- Fills the 3 mm slot between two stainless 430 side plates at the lever end of a folding corkscrew, and is welded to one of them.
- Datum: lever pivot; x to the butt, y to the back. A 2.5 mm rivet passes through (0, 0) and squeezes the stack.
- The plates' outline: nose at x = −5; belly −5.5 at x = 0 and 19; back 6.2 at x = 0 and 9.1 at x = 8; a notch with its floor from (10, 7) to (20.2, 9.4).
- The worm turns on (25, 0). Its tang sweeps a 3.4 mm radius, and its shank is 3 mm wire. It must stop when the shank points 121° clockwise from +x.
- The open lever bears on the back edge near x = 4, with 3 N m about the pivot.
- A spring's nose moves in the slot from x = 19 on.
- Wet use. 400 a year.

This piece sets the slot's width where the rivet would otherwise close it, so thickness matters most. It is cut from stainless 430 strip, which welds to the plate, and is ground to 3.00 mm together with the springs that share the slot.

Its edge follows the plates, notch included. The open lever therefore lands on spacer and plates together rather than on thin plate edges.

Toward the worm it ends in a short tail. The tail's edge lies along the side of the shank at the stop angle, starting about 4.3 mm along the shank from the worm's pivot. The shank meets a face about 3 mm long instead of a corner. The tail stays 0.6 mm clear of the turning tang, and its tip is rounded to 1 mm.

Above the tail the spacer stops at x = 17, which leaves at least 2 mm to the spring's nose. The rivet hole is reamed to 2.5 mm in line with the plates.

The part in CadQuery (millimetres):

```python
"""Nose spacer. Closes the slot at the rivet; its tail stops the worm."""

import cadquery as cq

SLOT = 3
STATIONS = [
    (0, -5.5, 6.2, 3.5), (8, -6, 9.1, 3.3), (19, -5.5, 11.5, 3.2), (28, -3.4, 13.3, 3.15),  # belly under the lever
    (37, -0.3, 14.9, 3.6), (45, -0.1, 16, 4.25), (55, -0.6, 17.4, 5), (64, -1.9, 18.5, 5.5),
    (74, -4.6, 19, 5.9), (84, -7.5, 18.5, 6), (94, -10.5, 16.7, 5.9), (101, -11.2, 14.1, 5.5),
    (107, -8.5, 9.4, 4.4), (110, -4.6, 4.6, 3.2)]
NOSE, BUTT = -5, 111.3
NOTCH = [(6.5, 11), (10, 7), (20.2, 9.4), (20.2, 14)]  # notch in the plates' back edge
CORNER_R = 1.1
SPACER_NOSE, SPACER_END, SPACER_TOP, WORM_STOP = -9, 17, 14, (12, 3.6)  # WORM_STOP: along the open worm's shank
RIVET_D = 2.5
WORM_PIVOT = (25, 0)
WIRE_D = 3
WORM_ANGLE, WORM_SWING = -11, 110
WORM_SHUT = cq.Location((*WORM_PIVOT, 0), (0, 0, 1), WORM_ANGLE)


def at(place, x, y):
    """The point x, y of a placed frame."""
    return (place * cq.Location((x, y, 0))).toTuple()[0][:2]


def rounded(corners):
    """A block through the slot from corners (point, radius)."""
    block = cq.Workplane("XY").polyline([point for point, _ in corners]).close().extrude(SLOT, both=True)
    for point, radius in corners:
        if radius:
            block = block.edges("|Z").edges(cq.selectors.NearestToPointSelector((*point, 0))).fillet(radius)
    return block


back, belly = [(x, y) for x, _, y, _ in STATIONS], [(x, y) for x, y, _, _ in STATIONS]
handle = (
    cq.Workplane("XY")
    .workplane(offset=-SLOT / 2)
    .spline([*belly, (BUTT, 0), *back[::-1], (NOSE, 0)], periodic=True, makeWire=True)
    .extrude(SLOT)
)
notch = rounded([(point, CORNER_R) for point in NOTCH])

worm_open = WORM_SHUT * cq.Location((0, 0, 0), (0, 0, 1), -WORM_SWING)
far, near = (at(worm_open, x, -WIRE_D / 2) for x in WORM_STOP)
keep = rounded([((SPACER_NOSE, SPACER_NOSE), 0), (far, 0), (near, 1), ((SPACER_END, 3), 3), ((SPACER_END, SPACER_TOP), 0), ((SPACER_NOSE, SPACER_TOP), 0)])
rivet = cq.Workplane("XY").circle(RIVET_D / 2).extrude(SLOT, both=True)

result = handle.cut(notch).intersect(keep).cut(rivet)
```
